Lower shell of a drone's slide-in battery pack. Datum: bottom middle of the pack's face; y rearward, z up; mm.
- Pack outline 47 x 163 x 23.4; a lid joins at z 20.4, a front cap at y 3.5, each by a lip 3 long. The lid's lip is left out within x ±12.7 at the rear end, the cap's within x ±11.3 under z 7.
- Cells: 42 wide, y 23.6 to 147.6, z 2.9 to 20.1, with a stiff end carrier to y 150.8 and a foam pad, 2 thick before it is pressed, on their front end.
- Plug through the rear end: 15.6 x 8.1, centred at z 16.2, with a flange 21.6 wide at y 159.85 to 161.85. Mating pushes and pulls it.
- Latch, a separate piece 18 wide, from y 25.4; its foot, y 45.4 to 53.4, has two 2.5 holes at x ±4.5. The tongue must press flush.
- Bay keys at x ±13, 2.2 wide, reach z 1.4.
- The front 22 stands out of the craft; a finger draws the pack there.
- V-0 material; nothing may open toward the cells.
- 2,000 yearly.

The tray is moulded from V-0 PC-ABS with 1 mm walls. That meets the flame demand only if the grade is rated V-0 at 1 mm or thinner; many reach it only at 1.5 mm.

Its floor is never pierced. Finger hollow, key grooves and latch pocket are all recesses of the outside. The roofs over grooves and pocket end at z 2.9, and the cells lie on them. The finger hollow is 20 mm wide, 16 mm long and 7 mm deep. The grooves are 3 mm wide and 1.8 mm deep. The pocket is 1.9 mm deep, and two pegs in it enter the holes in the latch's foot, which is welded over them.

A bulkhead behind the finger hollow stops the cells toward the front through their foam pad, which is pressed to 1.5 mm, and two ribs at y 150.95 stop their carrier at the back. The plug's flange sits between the end wall and two hooked ribs, so it is held both ways. The end wall's notch leaves a gap of 0.15 mm round the plug, which would open toward the cells; methacrylate adhesive fills the flange's pocket and seals the notch.

Bulkhead and stop ribs end 3.3 mm below the rim, which leaves room for the lid's lip.

The part in CadQuery (millimetres):

```python
"""Pack tray."""

import cadquery as cq

DRAFT = 0.5  # on tall walls
STEEP = 1.0  # on low walls and bosses
GAP = 0.3  # between moulded pieces
ROOT_R = 0.5
EDGING_DEPTH = 3
PACK_W, PACK_H, PACK_R, PACK_WALL = 47, 23.4, 3, 1
PACK_L, PACK_PROUD = 163, 22
GRIP_W, GRIP_Y, GRIP_H = 20, (4.8, 20.9), 7  # a finger hooks under the pack's nose to draw it
SEAM_Z, SEAM_Y = PACK_H - PACK_R, 3.5  # the case's seams
LAP, LAP_GAP = 3, 0.1  # lid and cap are bonded in the tray by a lap
KEY_X = 13
GROOVE_W = 3
GROOVE_H = 1.8
LATCH_Y = PACK_PROUD + EDGING_DEPTH + 0.4
LATCH_L = 20
LATCH_W = 18
LATCH_ROOT, LATCH_FOOT, LATCH_Z, LATCH_PEG_D = LATCH_Y + LATCH_L, 8, 0.1, 2.5  # its foot is welded in the pocket, over two pegs
LATCH_PEGS = [(s * LATCH_W / 4, LATCH_ROOT + LATCH_FOOT / 2) for s in (1, -1)]
POCKET_W, POCKET_H = 20.4, 1.9  # the latch lies outside the case, in a closed pocket of its floor
PLAY = 0.15  # round the plug in its notch, and behind its flange and the cells' carrier
CELL_L = 124
CELL_Y = 23.6
CELL_Z = 2.9
BULKHEAD_Y = GRIP_Y[1] + 1.2  # the cells' stop toward the pack's face
CARRIER_T, STOP_T = 3.2, 2  # the cells' tab carrier, and the ribs that it bears on
STOP_Y = CELL_Y + CELL_L + CARRIER_T + PLAY
XT60_W = 15.6
XT60_H = 8.1
PACK_PLUG_Z = SEAM_Z - XT60_H / 2 - PLAY
EAR_W, EAR_T, EAR_Y1 = 21.6, 2, PACK_L - PACK_WALL - PLAY  # the plug's flange lies behind the tray's end wall
ANCHOR_T = 1.6  # at their root, of the two hooked ribs that shut that flange in


def rect(x0, x1, y0, y1, radius=0):
    plan = cq.Sketch().push([((x0 + x1) / 2, (y0 + y1) / 2)]).rect(x1 - x0, y1 - y0).reset()
    return plan.vertices().fillet(radius).reset() if radius else plan


def drafted(plan, z0, z1, degrees=DRAFT):
    """A prism from z0 to z1 that has the plan's size at z0 and tapers away from it."""
    return cq.Workplane("XY", origin=(0, 0, z0)).placeSketch(plan).extrude(z1 - z0, taper=degrees)


def block(x0, x1, y0, y1, z0, z1):
    return drafted(rect(x0, x1, y0, y1), z0, z1, 0)


def inside_corners(part):
    """The edges along which two faces meet in a sharp hollow corner."""
    solid = part.solids().val()

    def is_hollow(edge):
        middle = edge.positionAt(0.5)
        normals = [face.normalAt(middle).normalized() for face in edge.ancestors(solid, "Face").Faces()]
        first, last = normals[0], normals[-1]
        # beside a hollow corner there is material behind either face
        return first.cross(last).Length > 0.7 and solid.isInside(middle + (first - last) * 0.01)

    return part.edges().filter(is_hollow)


def pack_solid(inset=0.0):
    """The pack's shape up to the seam, where it is widest."""
    plan = rect(-PACK_W / 2 + inset, PACK_W / 2 - inset, inset, PACK_L - inset, PACK_R + 0.3 - inset)
    return (
        drafted(plan, SEAM_Z, 2 * SEAM_Z - inset)
        .mirror("XY", (0, 0, SEAM_Z))
        .faces("<Z")
        .edges()
        .fillet(PACK_R - 0.1 - inset)
    )


def finger_grip(grow=0.0):
    return drafted(rect(-GRIP_W / 2 - grow, GRIP_W / 2 + grow, GRIP_Y[0] - grow, GRIP_Y[1] + grow, 2 + grow), 0, GRIP_H + grow, STEEP)


def plug_notch():
    return block(-XT60_W / 2 - PLAY, XT60_W / 2 + PLAY, PACK_L - 3, PACK_L + 1, PACK_PLUG_Z - XT60_H / 2 - PLAY, SEAM_Z)


def key_grooves(grow=0.0):
    """They end behind the pack's nose."""
    plan = rect(KEY_X - GROOVE_W / 2 - grow, KEY_X + GROOVE_W / 2 + grow, BULKHEAD_Y - grow, PACK_L + 1)
    return drafted(plan, 0, GROOVE_H + grow, STEEP).mirror("YZ", union=True)


def latch_pocket(grow=0.0):
    return drafted(rect(-POCKET_W / 2 - grow, POCKET_W / 2 + grow, BULKHEAD_Y - grow, LATCH_ROOT + LATCH_FOOT + LAP_GAP + grow), 0, POCKET_H + grow, STEEP)


ANCHOR_X, ANCHOR_Y = EAR_W / 2 + ANCHOR_T, EAR_Y1 - EAR_T - ANCHOR_T


def on_floor(x0, x1, y0, y1, top):
    return drafted(rect(x0, x1, y0, y1), PACK_WALL, top)


def make_pack_tray():
    """Its floor is unbroken: grip, grooves and the latch's pocket are all hollows of its outside."""
    under_lip = SEAM_Z - LAP - GAP
    tray = (
        pack_solid()
        .cut(pack_solid(PACK_WALL))
        .intersect(block(-PACK_W, PACK_W, SEAM_Y, PACK_L + 1, 0, SEAM_Z))
    )
    # the tab carrier bears on a rib; a hooked rib and the end wall hold the plug's flange both ways
    ribs = (
        on_floor(PACK_W / 2 - 6, PACK_W / 2, STOP_Y, STOP_Y + STOP_T, under_lip)
        .union(on_floor(EAR_W / 2, ANCHOR_X, ANCHOR_Y, PACK_L, SEAM_Z))
        .union(on_floor(XT60_W / 2 + PLAY, ANCHOR_X, ANCHOR_Y, ANCHOR_Y + ANCHOR_T, SEAM_Z))
        .mirror("YZ", union=True)
    )
    # the cells lie on the grooves' ridges, the pocket's roof and a middle rib, behind a bulkhead
    ribs = (
        ribs.union(key_grooves(CELL_Z - GROOVE_H))
        .union(latch_pocket(CELL_Z - POCKET_H))
        .union(on_floor(-0.5, 0.5, LATCH_ROOT, CELL_Y + CELL_L, CELL_Z))
        .union(on_floor(-PACK_W / 2, PACK_W / 2, GRIP_Y[1] - 0.2, BULKHEAD_Y, under_lip))
        .intersect(pack_solid(PACK_WALL / 2))
    )
    tray = (
        tray.union(ribs)
        .union(finger_grip(PACK_WALL))
        .cut(plug_notch())
        .cut(finger_grip())
        .cut(latch_pocket())
        .cut(key_grooves())
    )

    # the corners are rounded, but for the seats of the latch's foot and the plug's flange
    def is_rounded(edge):
        y = edge.positionAt(0.5).y
        return y < ANCHOR_Y - 1 and abs(y - LATCH_ROOT - LATCH_FOOT) > GAP

    tray = inside_corners(tray).filter(is_rounded).fillet(ROOT_R)
    pegs = (
        cq.Workplane("XY", origin=(0, 0, LATCH_Z + GAP))
        .pushPoints(LATCH_PEGS)
        .circle((LATCH_PEG_D - LAP_GAP) / 2)
        .extrude(POCKET_H - LATCH_Z - GAP)
    )
    return tray.union(pegs)


result = make_pack_tray()
```
